On the outside of a toy robot's right arm is a car bay with a flat wall. The wall has a 7.5 mm hole through which a screw is driven in assembly. This pad hides the hole and gives the shoulder some bulk. It carries no working load, but it is among the first things to hit the floor in an 850 mm drop.

Datum: y along the arm from the elbow, z square to it, height outward from the wall.
- Wall corners (y, z): (71, 27), (61, 4), (72, -16), (123, -16.5), (137, 19.4).
- Access hole at (109.4, 3.6).
- Two posts at (88, 14) and (109, -5.5), 4.8 mm across and 3.8 mm high, with 1.8 mm pilots, 5.1 mm deep from the post's tip, for 2.3 × 6 screws with 4.4 mm heads.
- A lid's finger tab overhangs from (93, 25.7) to (107, 24).
- Height: 12 mm at most.

Quantity: 100,000 a year.

The pad is a hollow ABS shell, 1.8 mm thick and 7.5 mm high. Its outline spans about 40 × 37 mm, covers the access hole, and keeps under the wall's upper edge, about 2.5 mm clear of the lid's tab. The outer edge is bevelled over the last 3.5 mm, which blunts the rim of the face. The outline's four main corners turn through about 90°, and with no radius a fall could still land on a sharp corner. They are therefore rounded, up the side and the bevel: 3.4 mm at the wall, of which the 2.4 mm inset of side and bevel together leaves 1 mm at the face.

Inside, two 7.4 mm bosses come down on the arm's posts. Each clamps 1.4 mm of plastic under its screw head, so 4.6 mm of thread, two diameters, stays in the pilot: 3.8 mm in the post and 0.8 mm in the wall behind it. The heads sit at the bottom of 4.8 mm holes, below the face.

Everything draws square to the wall, so a two-plate mould parted on the rim is enough. The slanting band sunk 0.6 mm into the face is decoration.

CAD program (FreeCAD, mm):

```python
"""Right pad. y and z are the brief's; x is 0 at the arm's middle plane, so the wall lies at x = -28.4 and height runs toward -x."""

import math
import FreeCAD as App
import Part
from FreeCAD import Vector

WALL = 1.8
RIB_DRAFT = 0.6  # ribs, bosses and bores
RELIEF = 0.6  # height of panels, depth of grooves
SIDE = Vector(1, 0, 0)
SMALL_GRIP = 1.4  # what a 2.3 x 6 screw clamps; it leaves two diameters of thread
SMALL_CLEAR = 2.6
BAY_HALF = 28.4
PAD = [(81, 24.6, 3.4), (118.5, 20.2, 3.4), (117.5, 6), (116, 4.5), (114.5, -13, 3.4), (78, -9.5, 3.4), (78.2, 6), (79.8, 7.5)]  # the bevel leaves a radius of 1 at the face
PAD_HIGH, PAD_BOSS, PAD_BAND, PAD_SCREWS = 7.5, 3.8, [(76, 8), (120, 3), (120, -2), (76, 3)], [(88, 14), (109, -5.5)]


def tan(degrees):
    return math.tan(math.radians(degrees))


def outline(points, height, inset=0.0):
    """A closed wire at x = height through corners (y, z) or (y, z, radius), moved inward by inset."""
    flat = [Vector(height, p[0], p[1]) for p in points]
    sense = math.copysign(1, sum(a.cross(b).x for a, b in zip(flat, flat[1:] + flat[:1])))
    corners = []
    for k, p in enumerate(flat):
        come = (p - flat[k - 1]).normalize()
        go = (flat[(k + 1) % len(flat)] - p).normalize()
        bend = math.atan2(come.cross(go).x, come.dot(go))
        p = p + (SIDE * sense).cross(come + go) * (inset / (1 + come.dot(go)))
        if len(points[k]) > 2 and points[k][2]:
            radius = max(points[k][2] - inset * sense * math.copysign(1, bend), 0.2)
            leg = radius * math.tan(abs(bend) / 2)
            middle = p + (go - come).normalize() * (radius / math.cos(bend / 2) - radius)
            corners.append([p - come * leg, middle, p + go * leg])
        else:
            corners.append([p])
    edges = []
    for corner, following in zip(corners, corners[1:] + corners[:1]):
        if len(corner) > 1:
            edges.append(Part.Arc(*corner).toShape())
        edges.append(Part.LineSegment(corner[-1], following[0]).toShape())
    return Part.Wire(edges)


def mound(points, levels):
    """A ruled loft of one outline through levels (height, inset)."""
    return Part.makeLoft([outline(points, height, inset) for height, inset in levels], True, True)


def prism(points, start, end, draft):
    """An outline extruded from start to end; it narrows on the way by the draft angle."""
    return mound(points, [(start, 0), (end, abs(end - start) * tan(draft))])


def peg(at, d, start, end, draft):
    """A pin, boss or hole of diameter d at start; it narrows toward end by the draft angle."""
    length = end - start
    return Part.makeCone(d / 2, d / 2 - length * tan(draft), length, Vector(start, *at), SIDE)


def pad_skin(wall=0.0):
    return mound(PAD, [(BAY_HALF - (wall > 0), wall), (BAY_HALF + 4 - wall / 3, 0.15 + wall), (BAY_HALF + PAD_HIGH - wall, 2.4 + 0.6 * wall)])


def make_left_pad():
    top, boss = BAY_HALF + PAD_HIGH, BAY_HALF + PAD_BOSS
    pad = pad_skin()
    pad = pad.cut(prism(PAD_BAND, top - RELIEF, top + 1, -30))
    pad = pad.cut(pad_skin(WALL).cut([peg(at, 7.4, boss, top, -RIB_DRAFT) for at in PAD_SCREWS]))
    for at in PAD_SCREWS:
        seat = boss + SMALL_GRIP
        pad = pad.cut(Part.makeCylinder(SMALL_CLEAR / 2, top + 1 - (boss - 1), Vector(boss - 1, *at), SIDE))
        pad = pad.cut(Part.makeCone(4.8 / 2, 4.9 / 2, top + 1 - seat, Vector(seat, *at), SIDE))
    return pad


result = make_left_pad().mirror(Vector(0, 0, 0), SIDE)
Part.show(result)
```
